A solid state relay switches the heaters of a laboratory oven and must be kept cool by still air alone.

- Relay: metal base 45 wide and 60 high, flat, mounted upright, with two M4 screws 47.6 apart on its vertical centre line. They pass a 3 mm base and are 8 long.
- It carries 1.8 A and sheds up to 3 W. Its base should stay under 80 °C in air of 50 °C.
- Mounting: an upright steel plate with two M4 nuts, 100 apart on a horizontal line through the relay's centre. Screw heads are 8 across, driven from the front.
- Room round the relay's centre: 130 wide, 90 high, 45 out from the plate, where a pipe passes.
- The relay's terminals at top and bottom must stay open to a screwdriver.
- 2,000 a year.

Still air asks for upright fins, and a constant section with fins is an extrusion: 6063-T6, sawn to 70 mm, then drilled and tapped. Milling it from bar would waste most of the metal.

The relay sits in the middle on a base 6 mm thick, which gives its M4 screws 5 mm of thread. Three fins stand on each side, 8 apart, tapering from 3 to 1.8 and ending 22 mm from the plate. The inner ones leave 48 mm for the 45 mm relay, and its terminals stay open above and below.

Beyond the inner fins the base thins to 3 mm and runs out to 110 wide as ears for the mounting screws. The outer fin ends 3 mm from the screw heads, so a driver goes straight in.

The exposed surface is about 0.022 m². At 5 W/m²K, 3 W warms it by 3 / (5 × 0.022) = 27 K, to about 77 °C.

The part in CadQuery (millimetres):

```python
"""Heat sink."""

import cadquery as cq

CLEAR = {3: 3.4, 3.5: 4, 4: 4.5, 5: 5.5, 6: 6.6, 10: 11, 16: 16.3}  # clearance holes by thread
SINK_W = 110
SINK_L = 70
SINK_H = 22
SINK_BASE = 6
SINK_SCREWS = 100
SINK_SEAT, FINS, FIN_PITCH, FIN_ROOT, FIN_TIP = 48, 3, 8, 3, 1.8
RELAY_SCREWS = 47.6


def sink_body():
    """The relay's seat in the middle, tapered fins and a screw ear on each side."""
    body = cq.Workplane("XY").box(SINK_W, SINK_L, SINK_BASE / 2, centered=(True, True, False))
    body = body.union(
        cq.Workplane("XY").box(SINK_SEAT + FIN_ROOT, SINK_L, SINK_BASE, centered=(True, True, False))
    )
    fin = (
        cq.Workplane("XZ", origin=(0, SINK_L / 2, 0))
        .polyline([(-FIN_ROOT / 2, 0), (FIN_ROOT / 2, 0), (FIN_TIP / 2, SINK_H), (-FIN_TIP / 2, SINK_H)])
        .close()
        .extrude(SINK_L)
    )
    for i in range(FINS):
        x = (SINK_SEAT + FIN_ROOT) / 2 + i * FIN_PITCH
        body = body.union(fin.translate((x, 0, 0))).union(fin.translate((-x, 0, 0)))
    return body.edges("|Y").fillet(0.8)


top = cq.Workplane("XY", origin=(0, 0, SINK_H))
sink = (
    sink_body()
    .copyWorkplane(top)
    .pushPoints([(-SINK_SCREWS / 2, 0), (SINK_SCREWS / 2, 0)])
    .hole(CLEAR[4])
    .copyWorkplane(top)
    .pushPoints([(0, -RELAY_SCREWS / 2), (0, RELAY_SCREWS / 2)])
    .hole(4)  # tapped M4
)

result = sink
```
